Wheel body wanted for a light indoor robot, 40,000 a year, in a bright colour. Measure from the middle plane of the tyre, plus outward.

The tyre is hollow rubber, 68 mm over the tread and 26.4 wide. Its beads have a free bore of 48 mm, are 22.6 apart over their outer faces, and want about 2% stretch. Under the tread its inside is at 31.1 mm radius. The tread must not sink more than about 0.2 mm under load, because the robot's casters have little floor clearance.

The drive shaft is plastic, 5.4 mm across and 3.7 over two flats. Its shoulder is at -18.6 and its tip at -11. The gearbox face is at -19.6 and must not be touched.

The wheel carries 4 N and 0.078 N m. Pupils push it on by hand, and the push ends in a thin gearbox cover that bears about 100 N.

A soft hollow tyre would sag too far on its own, so the rim carries a thin ring out to 31 mm radius, about 0.1 mm under the tread. The seat is 49 mm, which stretches the 48 mm beads by 2%, between flanges of 52 mm that the tyre is stretched over.

I mould it in ABS, coloured through. The groove between the flanges needs two slides; everything else leaves along the axis.

Five spokes, 3 mm thick, sit near the outer face, each with a 1.2 mm rib behind it. From them a 12 mm hub reaches back to -18.6. There it meets the shaft's shoulder and stays 1 mm off the gearbox.

The socket is 0.1 mm larger than the shaft, and its flats carry the torque. The grip comes from four small vee ribs that stand 0.06 mm into the shaft at the mouth. They crush easily, so I expect about 55 N to push the wheel on, well under what the cover bears. How well a loose one holds is to be tested.

The part in CadQuery (millimetres):

```python
"""Rim."""

import math
import cadquery as cq

DRAFT = 0.6
SLOPE = math.tan(math.radians(DRAFT))
SHAFT_D = 5.4
SHAFT_FLATS = 3.7
LEAD_IN = 0.3
SOCKET_PLAY, CRUSH_RIB_D, CRUSH = 0.1, 0.6, 0.1
HUB_CRUSH = 0.06  # the wheel's ribs are vees with a light grip: it is pushed on by hand, against the gearbox's cover
RIM_D = 52
RIM_WIDTH = 25.6
RIM_BORE = 46.4
SEAT_D, FLANGE = 49, 1.5
SPINE_D, SPINE_ROOT, SPINE_CREST = 62, 1.5, 1.1  # a ring on the rim carries the hollow tyre's tread, so that it sags under 0.2 when laden
WINDOW_D, WINDOW_CORNER, LEDGE_Z, SPOKE_BACK, SPOKE_FACE = 42.6, 1.5, 10.2, 8.7, 11.7
SPOKES, SPOKE_TIP, SPOKE_TAPER, SPOKE_VALLEY, SPOKE_EDGE = 5, 5.6, 11, 5, 0.8
DISH_D, DISH_DEPTH, BUTTON_D, BUTTON_HEIGHT = 18.5, 1.3, 10.5, 0.7
RIB_THICK, RIB_DEPTH = 1.2, 3
HUB_D, HUB_END = 12, -18.6


def polar(r, degrees):
    return (r * math.cos(math.radians(degrees)), r * math.sin(math.radians(degrees)))


def turned(points, corners=None, radius=0):
    """A solid revolved about z, through (r, z) points, with a radius at the selected corners."""
    section = cq.Sketch().polygon([*points, points[0]])
    if radius:
        section = section.vertices(corners).fillet(radius).reset()
    return cq.Workplane("XZ").placeSketch(section).revolve(360, (0, 0, 0), (0, 1, 0))


def double_d(plane, diameter, flats):
    """A round with two flats that face along y."""
    r, y = diameter / 2, flats / 2
    x = math.sqrt(r**2 - y**2)
    return (
        plane.moveTo(-x, -y)
        .lineTo(x, -y)
        .threePointArc((r, 0), (x, y))
        .lineTo(-x, y)
        .threePointArc((-r, 0), (-x, -y))
        .close()
    )


def crush_ribs(length, width, crush=CRUSH):
    """Where the four ribs stand round a shaft of that length along x and width along y."""
    x, y = (size / 2 - crush + CRUSH_RIB_D / 2 for size in (length, width))
    return [(x, 0), (0, y), (-x, 0), (0, -y)]


def spoke_star():
    """Five tapered spokes that meet in round valleys."""
    reach, taper = RIM_BORE / 2 + 0.5, math.tan(math.radians(SPOKE_TAPER))
    tip = SPOKE_TIP / 2 - (reach - WINDOW_D / 2) * taper
    between = math.radians(180 / SPOKES)
    valley = (tip + reach * taper) / (math.sin(between) + math.cos(between) * taper)
    tip_r, tip_angle = math.hypot(reach, tip), math.degrees(math.atan2(tip, reach))
    corners = []
    for k in range(SPOKES):
        turn = 360 * k / SPOKES
        corners += [polar(tip_r, turn + s * tip_angle) for s in (-1, 1)] + [polar(valley, turn + 180 / SPOKES)]
    box = valley + 0.1
    return (
        cq.Sketch()
        .polygon([*corners, corners[0]])
        .vertices(cq.selectors.BoxSelector((-box, -box, -1), (box, box, 1)))
        .fillet(SPOKE_VALLEY)
        .reset()
    )


edge, seat, bore, ledge = RIM_WIDTH / 2, SEAT_D / 2, RIM_BORE / 2, WINDOW_D / 2
inner = bore - (edge + SPOKE_BACK) * SLOPE
hub_root = HUB_D / 2 + (SPOKE_BACK - HUB_END) * SLOPE
floor = SPOKE_FACE - DISH_DEPTH
back = cq.Workplane("XY", origin=(0, 0, SPOKE_BACK))

rim = turned([(bore, -edge), (RIM_D / 2, -edge), (RIM_D / 2, FLANGE - edge), (seat, FLANGE - edge), (seat, edge - FLANGE),
              (RIM_D / 2, edge - FLANGE), (RIM_D / 2, edge), (bore, edge), (bore - 0.2, LEDGE_Z), (ledge, LEDGE_Z),
              (ledge, SPOKE_BACK), (inner, SPOKE_BACK)], "<Y or >Y", 0.6)
rim = rim.union(turned([(seat, -SPINE_ROOT / 2), (SPINE_D / 2, -SPINE_CREST / 2), (SPINE_D / 2, SPINE_CREST / 2), (seat, SPINE_ROOT / 2)], ">X", 0.4))

# blends in the corners between the spokes and the ledge
star = back.placeSketch(spoke_star()).extrude(SPOKE_FACE - SPOKE_BACK)
disc = back.circle(ledge).extrude(LEDGE_Z - SPOKE_BACK)
windows = (
    disc.cut(star)
    .edges("|Z")
    .filter(lambda e: math.hypot(e.Center().x, e.Center().y) > ledge - 0.1)
    .fillet(WINDOW_CORNER)
)
rim = rim.union(disc).cut(windows)

dish = turned([(0, floor + BUTTON_HEIGHT), (BUTTON_D / 2 - 0.4, floor + BUTTON_HEIGHT), (BUTTON_D / 2, floor), (DISH_D / 2 - 0.8, floor),
               (DISH_D / 2, SPOKE_FACE), (0, SPOKE_FACE)])
rim = rim.union(star.faces(">Z").edges().fillet(SPOKE_EDGE).cut(dish))

# a rib behind each spoke
ribs = (
    back.polarArray((HUB_D / 2 + bore) / 2, 0, 360, SPOKES)
    .rect(bore - HUB_D / 2 + 1, RIB_THICK)
    .extrude(-RIB_DEPTH, taper=DRAFT)
)
hub = cq.Workplane(obj=cq.Solid.makeCone(HUB_D / 2, hub_root, SPOKE_BACK - HUB_END, cq.Vector(0, 0, HUB_END)))
rim = rim.union(ribs).union(hub)

mouth = double_d(cq.Workplane("XY", origin=(0, 0, HUB_END)), SHAFT_D + SOCKET_PLAY, SHAFT_FLATS + SOCKET_PLAY)
rim = rim.cut(mouth.extrude(SPOKE_BACK - HUB_END, taper=DRAFT))
rim = rim.newObject(rim.faces("<Z").val().innerWires()[0].Edges()).chamfer(LEAD_IN)

crush_length = SPOKE_BACK - HUB_END - LEAD_IN
crush_rib = (
    cq.Workplane("XY", origin=(0, 0, HUB_END + 2 * LEAD_IN))
    .polygon(4, CRUSH_RIB_D)
    .workplane(offset=crush_length)
    .polygon(4, CRUSH_RIB_D + 2 * math.sqrt(2) * crush_length * SLOPE)
    .loft(ruled=True)
)
for x, y in crush_ribs(SHAFT_D, SHAFT_FLATS, HUB_CRUSH):
    rim = rim.union(crush_rib.translate((x, y, 0)))

result = rim
```
